- Blunt front end of an underwater vehicle. It holds a camera, two lamps and an echo sounder, all looking ahead.
- Datum: the nose tip on the hull's axis.
- The bow shell begins 130.5 mm behind the tip, 293 mm across.
- Behind the cap stand the front edges of two upright plates, 130 mm from the tip. Their M8 threads, 22 mm deep, are 12.7 mm to each side, at heights of ±9 and ±61 mm.
- Camera and lamps: 80 mm across, 48 mm long. Sounder: 48 mm across, 26 mm long. Each has an M12 stem, 24 mm long, with its cable at the back.
- Cable ways: a 12.7 mm gap between the plates for camera and sounder; channels 90 mm to each side and 20 mm below the axis for the lamps.
- Light knocks against quays; seawater to 1,000 m.
- Made six times a year.

A solid block of acetal takes knocks, does not corrode and has no cavity for pressure to crush. Its ball-shaped tip runs into the shell's line. Collars stand out of it round the wells, so its outside is milled and not turned; the cutter may leave its radius at their feet.

The cable ways set the positions: camera on the centreline 35 mm up, sounder 62 mm down, lamps in line with their channels. Each well is 0.6 mm wider than its unit and ends in an M12 thread, with a way through for the cable. The lamps sit 45 mm further back than the camera, so their light does not shine into its lens. Without collars their wells would run out through the flank just above the floor and leave a thin edge there.

The collars shield the lamps, the camera and the sounder from knocks, which the ball alone would not. At their front the lamps' outer rims lie 132 mm from the axis, where the ball's radius is only 108 mm, so they would stand 24 mm out of it. A quay met at 35° to 65° off straight ahead would strike a lamp first. The camera's upper rim lies 75 mm from the axis where the ball's radius is 58 mm, and the sounder's lower rim 86 mm where it is 70 mm, so they would stand 17 and 16 mm out and be struck when the nose pitches against a quay. Each collar puts 13 mm of acetal outside its well and ends 2 mm ahead of the unit in it, so a flat quay meets acetal first from every side. The lamps' collars reach 145.5 mm from the axis, just within the 293 mm of the back, and forward to 55 mm from the tip. The camera's reaches 88 mm from the axis and forward to 10 mm from the tip, the sounder's 99 mm and 17 mm. They leave no side to grip, so each unit is screwed home with a rubber-faced key on its rim.

Four M8 × 80 screws hold the cap. Their heads lie in the floor of the camera's well, sunk 9 mm, and the camera covers them. They reach 19 mm into the plates.

The model, in CadQuery:

```python
"""Nose cap."""

import math
import cadquery as cq

HULL_R = 500
BOW = (1580, 3150)
OGIVE_BAND, OFFSETS = 20, 26  # the parallel band behind the bow's curve; stations in its table of offsets
CAP = 130  # the nose cap carries the lenses
SOUNDER_D = 48
CAMERA_AT, LAMP_AT, NOSE_SOUNDER_AT, LENS_D = (0, 35), (90, -20), (0, -62), 80
CAMERA_FLOOR, LAMP_FLOOR, NOSE_SOUNDER_FLOOR, NOSE_STEM = 60, 105, 45, 24
NOSE_UNIT_L = {LENS_D: 48, SOUNDER_D: 26}  # length, by diameter
COLLAR_T, COLLAR_LEAD = 13, 2  # acetal outside each well, and ahead of the unit in it, to take knocks
STEM_X = 12.7
CAP_SCREWS = (9, 61)
METRIC = {3: (0.5, 3.4, 5.5, 2.5, 6.5), 4: (0.7, 4.5, 7, 3, 8), 5: (0.8, 5.5, 8.5, 4, 10), 6: (1, 6.6, 10, 5, 11), 8: (1.25, 9, 13, 6, 15), 10: (1.5, 11, 16, 8, 18), 12: (1.75, 13.5, 18, 10, 20), 16: (2, 17.5, 24, 14, 26)}


def sin(angle):
    return math.sin(math.radians(angle))


def cos(angle):
    return math.cos(math.radians(angle))


def mirrored(*points):
    return [(side * x, y) for x, y in points for side in (1, -1)]


def rod(d, start, end, at=(0, 0)):
    return cq.Workplane("XY", origin=(*at, start)).circle(d / 2).extrude(end - start)


def tip_ball(form):
    """The radius of the ball that blunts the ogive, and the lean where the two meet."""
    length, radius = form
    tip = (radius**2 - length**2 - (radius - HULL_R) ** 2) / (2 * (radius - length))
    return tip, math.degrees(math.asin((length - tip) / (radius - tip)))


def meridian(form):
    """The table of offsets (radius, length) from the ball to the joint; straight between stations."""
    length, radius = form
    leans = [tip_ball(form)[1] * (1 - k / OFFSETS) for k in range(OFFSETS + 1)]
    return [(HULL_R - radius + radius * cos(t), length - radius * sin(t)) for t in leans] + [(HULL_R, length + OGIVE_BAND)]


def offset_at(form, y):
    """The radius there."""
    rows = meridian(form)
    (r0, y0), (r1, y1) = next(pair for pair in zip(rows, rows[1:]) if y <= pair[1][1])
    return r0 + (r1 - r0) * (y - y0) / (y1 - y0)


def cap_blank():
    """Along z, with its tip up and its back on z = 0."""
    radius, (tip, lean) = BOW[1], tip_ball(BOW)
    middle = (lean + 90) / 2
    return (
        cq.Workplane("XZ")
        .moveTo(offset_at(BOW, CAP), 0)
        .radiusArc((tip * cos(lean), CAP - tip + tip * sin(lean)), -radius)
        .threePointArc((tip * cos(middle), CAP - tip + tip * sin(middle)), (0, CAP))
        .lineTo(0, 0)
        .close()
        .revolve(360, (0, 0), (0, 1))
    )


NOSE_UNITS = [(CAMERA_AT, LENS_D, CAP - CAMERA_FLOOR), (NOSE_SOUNDER_AT, SOUNDER_D, CAP - NOSE_SOUNDER_FLOOR), *[(at, LENS_D, CAP - LAMP_FLOOR) for at in mirrored(LAMP_AT)]]

cap = cap_blank()
for at, d, floor in NOSE_UNITS:
    cap = cap.union(rod(d + 0.6 + 2 * COLLAR_T, 0, floor + NOSE_UNIT_L[d] + COLLAR_LEAD, at))

# each well, with an M12 thread in its floor; the core hole runs on through the back
core = round(12 - METRIC[12][0] + 0.01, 1)
for at, d, floor in NOSE_UNITS:
    cap = cap.cut(rod(d + 0.6, floor, CAP + 1, at))
    cap = (
        cap.copyWorkplane(cq.Workplane("XY", origin=(0, 0, floor)))
        .pushPoints([at])
        .hole(12, NOSE_STEM + 3)
        .pushPoints([at])
        .hole(core)
    )

# counterbored clearance holes for the M8 cap screws
cap = (
    cap.copyWorkplane(cq.Workplane("XY", origin=(0, 0, CAP - CAMERA_FLOOR)))
    .pushPoints(mirrored(*[(STEM_X, y) for y in CAP_SCREWS]))
    .cboreHole(METRIC[8][1], METRIC[8][4], 9)
)

result = cap
```
